A quartz cup pokes out through the front of an instrument and has to be held central there without metal touching it.

Take the cup's axis and the front panel's outer face as datum. Panel and wall together are 3.5 thick, with a 191 hole; four M3 studs stand behind it, 100 up, down, left and right. The cup's ground barrel is 160 across. A bead at its rim, 165 across, must rest 7.5 in front of the panel. The cup slides in and out from the front.

A door closes on the rim, and its magnets press the bead rearward with about 24 N. Vacuum load stays within cup and door. The door's heel sweeps a 13 mm radius about an upright pin 92.5 left of the axis and 18 in front of the panel; the pin can shift 0.5 inward.

The glass may reach 80 °C, and a 13.56 MHz coil sits close behind. 300 a year.

Black acetal turned from tube: it insulates beside the coil, is soft against quartz and bears 80 °C. One chucking gives bore, barrel and groove on a common axis.

An 8 mm flange, 209 across, lies behind the wall on the four studs. The 189 barrel runs 11 forward, through the 3.5 stack and 7.5 beyond it, so its front face sets the bead's place. The bore is 161, half a millimetre clear of the glass all round, and the bead bears on a ring about 1.6 wide.

Centring is left to a 3 mm O-ring in a groove 165.2 across. That leaves 2.6 for the cord, a 13% squeeze, light enough for the cup to slide when greased.

The door's heel comes within 5 of the panel, or 4.5 with the pin's shift, and would strike a full barrel. A flat 83 left of the axis takes the front down by 4.5, to 3 off the panel.

The collar needs room to grow. Acetal gains about 0.11 mm per metre and degree, so if it warms from 20 to the glass's 80 °C it moves 0.66 outward at the studs, where round 3.4 holes would give 0.2, and 0.63 at a 190 barrel, to which the panel's hole would give 0.5. So the flange has four radial slots 3.4 x 4.8, which give 0.9 and keep it central, and the barrel is 189, with 1 mm free all round. The groove also opens by 0.55, more than the ring's 0.4 squeeze, so a cup in a collar that hot can sink by about 0.15, still well clear of the bore.

The part in build123d (millimetres):

```python
"""Collar. Its origin is on the cup's axis at the wall's inner face, 3.5 behind the panel's outer face; z points forward, y up."""

from build123d import *

SHEET = 1.5
PLATE = 2
FRONT_IN = PLATE + SHEET
CLEAR = {2.5: 2.9, 3: 3.4, 4: 4.5}  # ISO 273 clearance holes
EDGE = 0.4
CHAMBER_ID = 152
GLASS = 4
CHAMBER_OD = CHAMBER_ID + 2 * GLASS
COLLAR_OD, COLLAR_BORE, COLLAR_PROUD = 189, 161, 7.5  # the barrel can grow in the panel's 191 hole when warm
COLLAR_FLAT, COLLAR_FLAT_H = 83, 4.5  # room for the open door's heel
COLLAR_FLANGE_D, COLLAR_FLANGE_T, COLLAR_PCD = 209, 8, 200
COLLAR_SLOT_L = 4.8  # radial, so that the warm flange can grow past its studs and stay central
COLLAR_GROOVE_D = 165.2
COLLAR_GROOVE_W = 3.8
COLLAR_GROOVE_ZS = [(side * COLLAR_GROOVE_W - COLLAR_FLANGE_T) / 2 for side in (-1, 1)]


def outline(*points, plane=Plane.XZ):
    """A closed section; on XZ its points are (radius, height) of a turned piece."""
    with BuildSketch(plane) as section:
        with BuildLine():
            Polyline(*points, close=True)
        make_face()
    return section.sketch


def annulus(bore, outside, low, high):
    """The section of a plain ring or of a groove."""
    return outline((bore / 2, low), (outside / 2, low), (outside / 2, high), (bore / 2, high))


with BuildPart() as collar:
    revolve(annulus(COLLAR_BORE, COLLAR_FLANGE_D, -COLLAR_FLANGE_T, 0), Axis.Z)
    revolve(annulus(COLLAR_BORE, COLLAR_OD, 0, FRONT_IN + COLLAR_PROUD), Axis.Z)
    chamfer(collar.faces().sort_by(Axis.Z)[-1].edges(), EDGE)
    revolve(annulus(CHAMBER_OD, COLLAR_GROOVE_D, *COLLAR_GROOVE_ZS), Axis.Z, mode=Mode.SUBTRACT)
    with BuildSketch(), PolarLocations(COLLAR_PCD / 2, 4):
        SlotOverall(COLLAR_SLOT_L, CLEAR[3])
    extrude(amount=-COLLAR_FLANGE_T, mode=Mode.SUBTRACT)
    with Locations((-COLLAR_FLAT, 0, FRONT_IN + COLLAR_PROUD)):
        Box(COLLAR_OD, COLLAR_OD, COLLAR_FLAT_H, align=(Align.MAX, Align.CENTER, Align.MAX), mode=Mode.SUBTRACT)

result = collar.part
```
